A spring bolt locks each folding arm of our drone. To release it, someone reaches up from below and draws the bolt back 8 mm with a finger. Design the piece they pull.

It fixes into the side of the bolt, which is 10 in diameter. There the bolt has a flat seat 6.2 across, facing down, with an M4 thread 8.5 deep behind it. Going down from that seat: from 2.5 to 19.7 the piece passes a slot in the clevis, 6.2 wide and 14 long, whose ends must limit the bolt's travel to 8. From 19.7 to 21.7 it passes an 8 mm wide slot in the frame plate. The finger works below that.

Allow for a 30 N pull. It gets wet. We need 180 a year.

It is a round pin with a head, so it is turned from bar in one piece. The shank is 6 in diameter: it slides in the 6.2 slot, and 14 − 6 gives the 8 mm of travel.

The shank is 22.5 long, which puts the head 0.8 below the frame plate so that it does not rub. The head is 14 across and 6 high, enough for a fingertip to hook behind.

An M4 stud 7 long screws into the bolt until the shank's shoulder sits on the seat. It is set with thread lock, which keeps vibration from unscrewing it and water out of the thread. A relief behind the thread, 3 in diameter, lets the shoulder close fully. It is also the weakest place: 30 N at 26 mm gives about 290 MPa there, if the shoulder gave no help. That is why I use 7075-T6. Anodising protects it from the rain.

CAD program (CadQuery, mm):

```python
"""Latch knob, drawn upside down: z = 0 is the bolt's seat, and +z points down to the head."""

import cadquery as cq

KNOB_SHANK = 6
KNOB_L = 22.5
KNOB_HEAD = 6


def make_turned(*profile):
    """Revolves (radius, z) corners about z."""
    return cq.Workplane("XZ").polyline(profile).close().revolve(360, (0, 0), (0, 1))


r = KNOB_SHANK / 2

result = make_turned((0, -7), (1.5, -7), (2, -6.5), (2, -1.3), (1.5, -1.3), (1.5, 0), (r, 0), (r, KNOB_L), (6.5, KNOB_L), (7, KNOB_L + 0.5),
                     (7, KNOB_L + KNOB_HEAD - 1), (6, KNOB_L + KNOB_HEAD), (0, KNOB_L + KNOB_HEAD))
```
